This part bolts a 60 kg palletizing robot to the floor and lets its cables in. Datum: turning axis at floor level, x rearward.
- Floor: M20 anchors at x, y ±230; 12 mm dowels at (175, ±252).
- Reducer output: 250 mm spigot, face z 160; nine M16 on radius 98, at 60°, 180°, 300° and 18° either side; 12 mm dowel, radius 108, −24°; grease way at y −112.
- Reducer's circling case: 347 mm across, down to z 168; its screw heads: outside radius 151, down to z 156.
- Cable sleeve: 96 mm flange under the reducer's output, down to z 154; its screw heads to z 149.
- Swinging stop: 20 mm shoulder screw, M16, at x 304, seat z 213. Its flanks (radius 22, tapering to 13 over 98 mm) rest 23° either way. A 32 mm peg on the turret, circling at radius 218 and down to z 220, pushes it 77 mm from its pivot: 26 kN; 60 kN in a crash.
- Connector plate: face x 394; M5 at y ±112, z 21/104/187, and y ±37, z 21/187.
- Floor cover, z 8: M5 at (224, ±60), every 90°.
- Cable clamps under the seat: (105, ±36), M5 48 apart.
- Zero pin: 10 mm, (230, −28).
- Earth screw: M6, inside.
- Peak moment 6 kN m. IP54. 300 a year.

The crash load decides the material: 60 kN on the stop would crack grey iron, so the base is ductile iron, sand-cast round one core and milled.

A bell spreads the reducer's load to four feet. The peak moment pulls with 6,000 / 0.46 = 13 kN on two anchors, and the two front feet are braced. The bell's neck has a radius of 148 to 149 mm, 2 mm inside the circling screw heads. The M16 screws come from below through a 32 mm deck.

The cable box is cast on. Its roof is 20 mm thick, and a beam under it ties the stop's pivot and both lugs to the side walls. The shoulder screw is sunk 43 mm deep in a bored seat, so its thread takes no bending. The lugs' faces are milled to the stop's flank at 23°, so that it lies flat, and their feet have 8 mm radii. The peg pushes beyond the lug's end, which is 44 mm from the pivot, so a crash puts 60 × 77 / 44 = 105 kN on the lug. The grease way is drilled from the seat to a plug on the bell's side.

The part in build123d (millimetres):

```python
"""Base."""

import math
from functools import cache
from types import SimpleNamespace as Sizes
from build123d import *

DRAFT, POCKET_DRAFT = 1.5, 2.5  # degrees
STOCK = 3  # on every cast face that is machined
LEAD = 1  # lead-in of seats
PITCH = {3: 0.5, 4: 0.7, 5: 0.8, 6: 1, 8: 1.25, 10: 1.5, 12: 1.75, 16: 2}
TAP_DRILL = {3: 2.5, 4: 3.3, 5: 4.2, 6: 5, 8: 6.8, 10: 8.5, 12: 10.2, 16: 14}
CLEAR = {3: 3.4, 4: 4.5, 5: 5.5, 6: 6.6, 8: 9, 10: 11, 12: 13.5, 16: 17.5}
SPOT = {4: 8, 5: 10, 6: 11, 8: 15, 10: 18, 12: 20, 16: 26}  # spot faces and counterbores
DRILL_POINT = 140
PLUG_THREAD = 10
PLUG_SPOT = 18
PLUG_DRILL = 9
PLUG_DEPTH = 13
SQUEEZED = 0.8
PORT_RING = (10, 2)
PORT_POCKET = (PORT_RING[0] + 2 * PORT_RING[1], SQUEEZED * PORT_RING[1])  # diameter and depth, where a grease way crosses a screwed face
STOP_PIN = 20
STOP_SCREW = 16
STOP_TAPPED = 26
SWING_PIN, SWING_SHOULDER = 60, 17
SWING_SUNK = SWING_PIN - SWING_SHOULDER


def polar(r, degrees, about=(0, 0)):
    return about[0] + r * math.cos(math.radians(degrees)), about[1] + r * math.sin(math.radians(degrees))


def ring_of(r, count, first=0, about=(0, 0)):
    return [polar(r, first + 360 * k / count, about) for k in range(count)]


def in_threes(*holes):
    """Each (radius, angle) repeated in the three groups that lie between a reducer's cranks."""
    return [polar(r, group + a) for group in (60, 180, 300) for r, a in holes]


J1 = Sizes(od=347, flange=90, barrel=292, neck=292, rear=12, front=90, out=250, face=98, hollow=72, case_screw=12, case_holes=ring_of(160, 8),
           out_holes={16: in_threes((98, -18), (98, 0), (98, 18))}, dowel=12, dowel_at=polar(108, 24), port=(0, 112), case_dowel=10, case_dowel_at=polar(160, 22.5), jacks=[],
           pins=44, pin=10, throw=2, ball=14, cam=42, module=2, sun=48, planet=36, width=14, cord=3, turn=0)
DOWEL_DEPTH = 14
CLAMP_SPAN = 48


def turned_by(points, degrees, about=(0, 0)):
    return [polar(math.hypot(x, y), math.degrees(math.atan2(y, x)) + degrees, about) for x, y in points]


SIDE = Location(Plane.XZ)


def top(z):
    return Plane((0, 0, z), (1, 0, 0), (0, 0, 1))


def under(z):
    return Plane((0, 0, z), (1, 0, 0), (0, 0, -1))


def near(out):
    return Plane((0, -out, 0), (1, 0, 0), (0, -1, 0))


def rear(x):
    return Plane((x, 0, 0), (0, 1, 0), (1, 0, 0))


def flipped(points):
    """The same places, on a face that looks the other way."""
    return [(x, -y) for x, y in points]


def outline(*corners):
    """A flat face through corners (x, y) or (x, y, radius)."""
    with BuildSketch() as flat:
        Polygon(*[c[:2] for c in corners], align=None)
        for x, y, *radius in corners:
            if any(radius):
                fillet(flat.vertices().sort_by_distance((x, y, 0))[0], radius[0])
    return flat.face()


def disc(r, at=(0, 0)):
    return Face(Wire.make_circle(r, Plane((*at, 0))))


def panel(x0, x1, y0, y1, r):
    return outline((x0, y0, r), (x1, y0, r), (x1, y1, r), (x0, y1, r))


def grown(face, by):
    return Face(face.outer_wire().offset_2d(by))


def tapered(face, start, end, draft, edge=0):
    """The face drawn from z = start to end, narrowing by the draft, with a round edge at the end."""
    side = Solid.extrude_taper(face if face.normal_at().Z > 0 else -face, (0, 0, abs(end - start)), draft)
    if side.center().Z < 0:
        side = side.mirror(Plane.XY)
    if edge:
        side = side.fillet(edge, side.faces().sort_by(Axis.Z)[-1].edges())
    return Pos(0, 0, start) * (side if end > start else side.mirror(Plane.XY))


def slab(face, low, high, parting, edge=0, draft=DRAFT):
    """A cast form from z = low to high: the face is its widest outline, at the parting; its free ends have round edges."""
    sides = [tapered(face, parting, end, draft, edge) for end in (low, high) if end != parting]
    return sides[0].fuse(sides[1]) if sides[1:] else sides[0]


def footed(face, floor, high, foot, edge):
    """A cast post that blends into the level face it stands on."""
    post = tapered(face, floor - 1, high, DRAFT, edge).fuse(Solid.extrude(Pos(0, 0, floor) * grown(face, foot + 2), (0, 0, -2)))
    return post.fillet(foot, post.faces().filter_by_position(Axis.Z, floor - 0.01, floor + 0.01).filter_by(Plane.XY)[0].inner_wires()[0].edges())


def pocket(face, floor, mouth, corner=4):
    """The room of a cast pocket, with draft and a round root."""
    return tapered(face, mouth, floor, POCKET_DRAFT, corner)


def lathed(*corners):
    """The solid of a half section (r, z) or (r, z, radius) about Z."""
    return Solid.revolve(Plane.XZ * outline(*corners), 360, Axis.Z)


def cut(plane, points, tool):
    """Takes the tool out of the piece in hand at each point of the plane."""
    add([Location(plane) * Pos(*point) * tool for point in points], mode=Mode.SUBTRACT)


def faced(plane, points, d, height=STOCK + 3):
    cut(plane, points, Solid.make_cylinder(d / 2, height))


def seat(plane, points, d, depth, lead=LEAD):
    """A bored seat with a flat floor and a lead-in."""
    cut(plane, points, lathed((0, 0), (d / 2 + lead, 0), (d / 2, -lead), (d / 2, -depth), (0, -depth)) if lead else Solid.make_cylinder(d / 2, depth, under(0)))


def point_of(d):
    return d / 2 / math.tan(math.radians(DRILL_POINT / 2))


def drilled(plane, points, d, depth):
    cut(plane, points, lathed((0, 0), (d / 2, 0), (d / 2, -depth), (0, -depth - point_of(d))))


def thread_depth(size):
    return 2 * size


def drill_depth(size, depth):
    return depth + 3 * PITCH[size]


def reamed(plane, points, d, depth):
    """Drilled 0.2 under and 1 deeper, then reamed H7."""
    cut(plane, points, lathed((0, 0), (d / 2, 0), (d / 2, -depth), (d / 2 - 0.1, -depth), (d / 2 - 0.1, -depth - 1), (0, -depth - 1 - point_of(d - 0.2))))


def tapped(plane, points, size, depth=None, core=None, core_depth=None):
    depth = depth or thread_depth(size)
    core, deep = core or TAP_DRILL[size], core_depth or drill_depth(size, depth)
    cut(plane, points, lathed((0, 0), (size / 2, 0), (size / 2, -depth), (core / 2, -depth), (core / 2, -deep), (0, -deep - point_of(core))))


def grease_port(plane, points, depth):
    """A spot face, the plug's thread and the way to the gear room."""
    faced(plane, points, PLUG_SPOT, 12)
    tapped(plane, points, PLUG_THREAD, PLUG_DEPTH, PLUG_DRILL, depth)


def stop_seat(plane, points, sunk):
    """The seat of a stop's shoulder screw, and its thread"""
    seat(plane, points, STOP_PIN, sunk, LEAD / 2)
    tapped(plane.offset(-sunk), points, STOP_SCREW, STOP_TAPPED)


FOOT_HALF, FOOT_ROUND, FOOT_PAD, FRONT_EDGE = 280, 45, 150, -240
PLATE_UNDER, PLATE_TOP = 8, 28
ANCHORS, ANCHOR_HOLE, ANCHOR_SPOT = [(x, y) for x in (-230, 230) for y in (-230, 230)], 22, 46  # for M20 anchors
FLOOR_DOWELS, FLOOR_DOWEL = [(175, -252), (175, 252)], 12
TOOLING_HOLES, TOOLING_HOLE = [(x, y) for x in (-100, 100) for y in (-252, 252)], 10.2
FLOOR_COVER_SCREWS = [p for turn in range(0, 360, 90) for p in turned_by([(224, -60), (224, 60)], turn)]
J1_MOUNT = 258  # the reducer's case meets the turret here
BASE_SEAT = J1_MOUNT - J1.face
BASE_TOP, BASE_NECK, DECK_UNDER, DECK_HOLE = BASE_SEAT + 6, 148, 126, 104
BOX_END, BOX_HALF, BOX_TOP, BOX_WALL, BOX_ROOF = 394, 125, 200, 10, 20
BOX_MOUTH = (-100, 100, 32, 172)  # y and z of the opening behind the connector plate
BOX_SCREWS = [(y, z) for y in (-112, 112) for z in (21, 104, 187)] + [(y, z) for y in (-37, 37) for z in (21, 187)]
SWING_AT, SWING_SEAT, SWING_RANGE, SWING_HUB, SWING_TIP, SWING_REACH = (304, 0), 213, 23, 22, 13, 98
SWING_LUG_TOP, SWING_LUG_BACK, SWING_LUG_FOOT, SWING_PLINTH = 241, [(320, 42), (312, 92), (268, 92)], 8, (276, 316, -52, 52)
SWING_SPOT = 56
LUG_FACE, LUG_ENDS, LUG_FACE_RUN = SWING_HUB, (44, 10), (-5, 65)  # from the pivot, across and along the flank
LUG_TURN = 90 + math.degrees(math.asin((SWING_HUB - SWING_TIP) / SWING_REACH)) - SWING_RANGE
ZERO_PIN_AT, ZERO_PIN = (230, -28), 10  # at J1's zero a pin drops through the turret's table into the box's roof
BASE_CLAMPS, BASE_CLAMP_SEAT = [(105, -36), (105, 36)], 112  # under the deck
BASE_CLAMP_SCREWS = [(x, y + side * CLAMP_SPAN / 2) for x, y in BASE_CLAMPS for side in (-1, 1)]
SWING_BOSS_UNDER, SWING_BEAM, SWING_BEAM_UNDER = 128, (252, 332), 162  # a beam under the roof ties both lugs and the pivot to the side walls
EARTH_AT, EARTH_SEAT, EARTH_SCREW, EARTH_BOSS = (-82, 48), BOX_END - 24, 6, 9  # a bare face inside the box
BASE_PORT_Z, BASE_PORT_OUT, BASE_PORT_R, BASE_PORT_SPOT = 141, 160, J1.port[1], 22


def box_form():
    """The connector box, before its ends are cut."""
    half, end = BOX_HALF + 3, BOX_END + 40
    return slab(outline((150, -66, 10), (278, -half, 30), (end, -half, 8), (end, half, 8), (278, half, 30), (150, 66, 10)), PLATE_UNDER, BOX_TOP, PLATE_UNDER, 4, 1)


def by_lug(side, points):
    """Places (across, along) the flank of the swinging stop, as it lies against that side's lug."""
    return turned_by([(across, side * along) for across, along in points], side * LUG_TURN, SWING_AT)


@cache
def base_outside():
    with BuildPart() as base:
        plate = outline((-FOOT_HALF, -FOOT_HALF, FOOT_ROUND), (FOOT_HALF, -FOOT_HALF, FOOT_ROUND), (FOOT_HALF, FOOT_HALF, FOOT_ROUND), (-FOOT_HALF, FOOT_HALF, FOOT_ROUND),
                        (-FOOT_HALF, 195, 30), (FRONT_EDGE, 120, 120), (FRONT_EDGE, -120, 120), (-FOOT_HALF, -195, 30))
        add(slab(plate, PLATE_UNDER, PLATE_TOP, PLATE_UNDER, 4))
        corner = panel(FOOT_PAD, FOOT_HALF + 20, FOOT_PAD, FOOT_HALF + 20, 20)
        for turn in range(0, 360, 90):  # a pad under each foot
            add(slab((plate & Rot(0, 0, turn) * corner).face(), -STOCK, PLATE_UNDER, PLATE_UNDER))
        add(lathed((0, 20), (232, 20), (232, PLATE_TOP - 1), (223, PLATE_TOP + 1, 6), (221, 54, 8), (188, 88, 70), (175, 148, 10), (BASE_NECK + 1, 151, 3),
                   (BASE_NECK, BASE_TOP + STOCK), (0, BASE_TOP + STOCK)))  # the bell
        slope = lathed((0, 20), (380, 20), (380, 24), (296, 52, 300), (170, 108), (0, 108))
        toe = slab(outline((120, -100, 10), (366, -34, 32), (366, 34, 32), (120, 100, 10)), 22, 112, 22, draft=8) & slope
        scoop = pocket(panel(280, 420, -29, 29, 28), PLATE_TOP + 2, 110, 2)
        for turn in (135, 225):  # the two front feet are braced
            add(Rot(0, 0, turn) * (toe - scoop))
        add(box_form() & SIDE * Solid.extrude(Pos(0, 0, -200) * outline((100, 0), (BOX_END + STOCK, 0), (BOX_END + STOCK, 220), (208, 220), (176, 140), (100, 140)), (0, 0, 400)))
        add(footed(outline((150, -64, 6), (262, -118, 6), (262, 118, 6), (150, 64, 6)), PLATE_TOP, PLATE_TOP + 20, 10, 2))  # the box blends into the plate
        add(slab(disc(24, SWING_AT), BOX_TOP - 2, SWING_SEAT + STOCK, BOX_TOP - 2, 2))
        add(slab(panel(*SWING_PLINTH, 5), BOX_TOP - 2, SWING_SEAT - 3, BOX_TOP - 2, 2))  # a plinth ties the lugs to the pivot's boss
        for side in (-1, 1):
            lug = outline(*[(*p, 5) for p in by_lug(side, [(LUG_FACE - STOCK, along) for along in LUG_ENDS])], *[(x, side * y, 8) for x, y in SWING_LUG_BACK])
            add(footed(lug, BOX_TOP, SWING_LUG_TOP, SWING_LUG_FOOT, 2))
    return base.part


@cache
def base_room():
    """Under the bell, and from there through the box"""
    y0, y1, z0, z1 = BOX_MOUTH
    with BuildPart() as room:
        add(lathed((0, -10), (208, -10), (206, 48, 10), (174, 82, 80), (165, DECK_UNDER, 12), (DECK_HOLE / 2 - STOCK, DECK_UNDER), (DECK_HOLE / 2 - STOCK, 180), (0, 180)))
        add(slab(outline((215, -80, 10), (282, -BOX_HALF + BOX_WALL - 2, 20), (BOX_END - 16, -BOX_HALF + BOX_WALL - 2, 8), (BOX_END - 16, BOX_HALF - BOX_WALL + 2, 8), (282, BOX_HALF - BOX_WALL + 2, 20), (215, 80, 10)),
                 PLATE_UNDER + BOX_WALL, BOX_TOP - BOX_ROOF, PLATE_UNDER + BOX_WALL, 5, 1))
        extrude(rear(140) * panel(-58, 58, 24, 116, 20), 100, dir=(1, 0, 0))
        extrude(rear(BOX_END - 30) * panel(y0, y1, z0, z1, 12), 50, dir=(1, 0, 0))
        add(tapered(panel(*SWING_BEAM, -BOX_HALF - 10, BOX_HALF + 10, 8), BOX_TOP - BOX_ROOF + 1, SWING_BEAM_UNDER, POCKET_DRAFT, 4), mode=Mode.SUBTRACT)
        add(tapered(disc(22, SWING_AT), SWING_BEAM_UNDER + 1, SWING_BOSS_UNDER, POCKET_DRAFT, 4), mode=Mode.SUBTRACT)
        add([tapered(disc(11, at), PLATE_UNDER + 2, PLATE_TOP + 2, POCKET_DRAFT, 3) for at in FLOOR_COVER_SCREWS[:2]], mode=Mode.SUBTRACT)  # these two threads stay blind
        add([tapered(Pos(*at) * panel(-10, 10, -32, 32, 8), DECK_UNDER + 1, BASE_CLAMP_SEAT, POCKET_DRAFT) for at in BASE_CLAMPS], mode=Mode.SUBTRACT)
        y, z = EARTH_AT
        extrude(rear(EARTH_SEAT + STOCK) * outline((y - EARTH_BOSS, 0), (y + EARTH_BOSS, 0), (y + EARTH_BOSS, z + EARTH_BOSS, 8), (y - EARTH_BOSS, z + EARTH_BOSS, 8)), 24, dir=(-1, 0, 0), mode=Mode.SUBTRACT)
    return room.part


@cache
def base_casting():
    return base_outside() - base_room()


with BuildPart() as base:
    add(base_casting())
    faced(under(0), [(0, 0)], 900)
    faced(top(BASE_TOP), [(0, 0)], 2 * BASE_NECK + 10)
    seat(top(BASE_TOP), [(0, 0)], J1.out, BASE_TOP - BASE_SEAT)
    seat(top(BASE_SEAT), [(0, 0)], DECK_HOLE, BASE_SEAT - DECK_UNDER + 2)
    screws = flipped(J1.out_holes[16])
    drilled(top(BASE_SEAT), screws, CLEAR[16], 40)
    faced(under(DECK_UNDER + 2), flipped(screws), SPOT[16])
    reamed(top(BASE_SEAT), flipped([J1.dowel_at]), J1.dowel, DOWEL_DEPTH)
    drilled(top(PLATE_TOP + 5), ANCHORS, ANCHOR_HOLE, 40)
    faced(top(PLATE_TOP - 1), ANCHORS, ANCHOR_SPOT, 10)
    reamed(under(0), FLOOR_DOWELS, FLOOR_DOWEL, DOWEL_DEPTH)
    drilled(top(PLATE_TOP), TOOLING_HOLES, TOOLING_HOLE, PLATE_TOP)
    tapped(under(PLATE_UNDER), FLOOR_COVER_SCREWS, 5, 12)
    faced(top(SWING_SEAT), [SWING_AT], SWING_SPOT, SWING_LUG_TOP)
    stop_seat(top(SWING_SEAT), [SWING_AT], SWING_SUNK)
    for side in (-1, 1):
        lane = outline(*by_lug(side, [(LUG_FACE - 20, LUG_FACE_RUN[0]), (LUG_FACE, LUG_FACE_RUN[0]), (LUG_FACE, LUG_FACE_RUN[1]), (LUG_FACE - 20, LUG_FACE_RUN[1])]))
        extrude(Pos(0, 0, SWING_SEAT) * lane, SWING_LUG_TOP, dir=(0, 0, 1), mode=Mode.SUBTRACT)
    reamed(top(BOX_TOP), [ZERO_PIN_AT], ZERO_PIN, ZERO_PIN + 2)
    tapped(under(BASE_CLAMP_SEAT), flipped(BASE_CLAMP_SCREWS), 5)
    faced(rear(BOX_END), [(0, BOX_TOP / 2)], 400)
    tapped(rear(BOX_END), BOX_SCREWS, 5)
    faced(rear(EARTH_SEAT), [EARTH_AT], 2 * EARTH_BOSS + 6)
    tapped(rear(EARTH_SEAT), [EARTH_AT], EARTH_SCREW)
    faced(near(BASE_PORT_OUT), [(0, BASE_PORT_Z)], BASE_PORT_SPOT, 40)
    grease_port(near(BASE_PORT_OUT), [(0, BASE_PORT_Z)], BASE_PORT_OUT - BASE_PORT_R + 4)
    drilled(top(BASE_SEAT), [(0, -BASE_PORT_R)], 6, BASE_SEAT - BASE_PORT_Z)
    seat(top(BASE_SEAT), [(0, -BASE_PORT_R)], *PORT_POCKET, 0)

result = base.part
```
